Please design the side wall of a small field robot's chassis; we need 10 a year. Datum: centreline, mid-length, top face of the battery tray.

- Steel end plates, 12 thick and 206 wide, face the wall at ±165 mm lengthwise.
- The tray lies below height 0, with M5 screws from below, 117 mm out, at −120, 0 and 120. It must come off downward.
- The main plate lies on top at height 123, with M5 screws from above, 117 mm out, at ±100 and ±145.
- A cross plate, 160 wide and 20 thick, passes through with its top at 123.
- The battery reaches 85 mm out and 100 up.
- Stay within 150 mm of the centreline; the tyres run beyond.

Each wall carries half of 123 kg, tripled on bumps: 1.8 kN. Expect mud and wet grass.

The wall has to join two steel end plates rigidly and offer screw faces above and below. I cut it from 5 mm S235 sheet and fold it into a channel, because mild steel welds straight to the end plates and 5 mm holds six turns of M5 without nuts.

Both lips fold outward, so the inside stays flat, 7 mm clear of the battery, and every screw is reached from outside it. The lower lip runs the full 330 mm. The upper one is split into two 84 mm lips by a notch for the cross plate, 162 mm wide and 21 mm deep, which leaves 1 mm at each side and below.

The notch is the weakest section. With 1.8 kN in the middle of 330 mm the moment is 149 N m. The 92 mm of flat web left there sees about 21 MPa even without its lip. Powder coat after welding, with the threads masked, keeps rust off.

The part in build123d (millimetres):

```python
"""Chassis side."""

from collections import namedtuple
from functools import cache
from math import dist, radians, tan
from build123d import *

TUB_T = 5
TUB_HALF_W = 97
TUB_HALF_L = 165
TUB_Z = 89
TUB_LIP = 22
TUB_SCREW_X = 117
TUB_SCREWS = [(sx * TUB_SCREW_X, sy * y) for sx in (1, -1) for sy in (1, -1) for y in (100, 145)]
TRAY_SCREWS = [(sx * TUB_SCREW_X, y) for sx in (1, -1) for y in (-120, 0, 120)]
SHELF_Z = 212
SHELF_T = 20
SHELF_HALF_W = 80
PITCH = {2.5: 0.45, 3: 0.5, 4: 0.7, 5: 0.8, 6: 1, 8: 1.25, 10: 1.5, 12: 1.75}


def chamfered(section):
    """The corners (r, z) of a turned section; a third number chamfers that corner."""
    corners = []
    for before, corner, after in zip(section[-1:] + section[:-1], section, section[1:] + section[:1]):
        for other in (before, after) if len(corner) == 3 else (None,):
            share = corner[2] / dist(corner[:2], other[:2]) if other else 0
            corners.append(tuple(a + share * (b - a) for a, b in zip(corner[:2], other or corner)))
    return corners


def turned(section, mode=Mode.ADD):
    """Revolves a section about z."""
    with BuildSketch(Plane.XZ) as sketch:
        Polygon(*chamfered(section), align=None)
    revolve(sketch.sketch, Axis.Z, mode=mode)


def drilled(at, along, d, depth, **more):
    return {"at": tuple(at), "along": tuple(along), "d": d, "depth": depth, **more}


def tapped(at, along, size, depth, pitch=None):
    pitch = pitch or PITCH[size]
    return drilled(at, along, round(size - pitch, 1 if size > 10 else 2), depth + 2 * pitch, tap=size, tap_depth=depth, pitch=pitch)


def drill(holes):
    """Cuts holes with their drill points, threads and countersinks."""
    tools = []
    for hole in holes:
        r, wide, depth = hole["d"] / 2, hole.get("tap", hole.get("ream", hole["d"])) / 2, hole["depth"]
        mouth, full = hole.get("countersink", 0) / 2 or wide, hole.get("tap_depth", depth - 0.5)
        corners = [(0, -1), (mouth, -1)] + ([(mouth, 0), (wide, mouth - wide)] if mouth > wide else [])
        corners += ([(wide, full), (r, full)] if wide > r else []) + [(r, depth), (0, depth + r / tan(radians(59)))]
        with BuildPart() as tool:
            turned(corners)
        tools.append(Plane(hole["at"], z_dir=hole["along"]).location * tool.part)
    add(tools, mode=Mode.SUBTRACT)


Sheet = namedtuple("Sheet", "t face flanges radius", defaults=[(), 0])  # bent at that inside radius, or at one thickness
Flange = namedtuple("Flange", "at toward width angle face flanges", defaults=[()])


def leaf(width, length, holes=()):
    """A flange's flat, with its holes (x, y, d); y runs away from the bend."""
    with BuildSketch() as sketch:
        Rectangle(width, length, align=(Align.CENTER, Align.MIN))
        for x, y, d in holes:
            with Locations((x, y)):
                Circle(d / 2, mode=Mode.SUBTRACT)
    return sketch.sketch


def fold(sheet, frame=Location()):
    """Extrudes a sheet's face, and adds each flange with its bend."""
    extrude(frame * sheet.face, sheet.t, dir=Plane(frame).z_dir)
    for flange in sheet.flanges:
        root = frame * Pos(*flange.at) * Rot(0, 0, flange.toward - 90)
        radius = sheet.radius or sheet.t
        centre = sheet.t + radius if flange.angle > 0 else -radius
        with BuildSketch(Plane(root * Rot(90, 0, 0))) as edge:
            Rectangle(flange.width, sheet.t, align=(Align.CENTER, Align.MIN))
        hinge = Axis((root * Pos(0, 0, centre)).position, Plane(root).x_dir * flange.angle)
        revolve(edge.sketch, hinge, abs(flange.angle))
        fold(Sheet(sheet.t, flange.face, flange.flanges, radius), root * Pos(0, 0, centre) * Rot(flange.angle, 0, 0) * Pos(0, 0, -centre))


def chassis_side_sheet():
    """A channel with a notch for the cross plate (SHELF); x runs lengthwise from the middle, y is up, with the tray's top at 89, and z points outward from the inner face, 92 from the centreline."""
    low, high, lip = TUB_Z + 2 * TUB_T, SHELF_Z - 2 * TUB_T, TUB_HALF_L - SHELF_HALF_W - 1
    with BuildSketch() as web:
        add(Pos(0, low) * leaf(2 * TUB_HALF_L, high - low))
        with Locations((0, SHELF_Z)):
            RectangleRounded(2 * SHELF_HALF_W + 2, 2 * SHELF_T + 2, 2, mode=Mode.SUBTRACT)
    lips = [Flange((end * (TUB_HALF_L - lip / 2), high), 90, lip, 90, leaf(lip, TUB_LIP)) for end in (1, -1)]
    return Sheet(TUB_T, web.sketch, [*lips, Flange((0, low), 270, 2 * TUB_HALF_L, 90, leaf(2 * TUB_HALF_L, TUB_LIP))])


CHASSIS_SIDE_HOLES = [tapped((y, z, x - TUB_HALF_W + TUB_T), (0, sense, 0), 5, TUB_T + 2)
                      for screws, z, sense in ((TUB_SCREWS, SHELF_Z, -1), (TRAY_SCREWS, TUB_Z, 1)) for x, y in screws if x > 0]


@cache
def make_chassis_side():
    with BuildPart() as side:
        fold(chassis_side_sheet())
        drill(CHASSIS_SIDE_HOLES)
    return side.part


result = make_chassis_side()
```
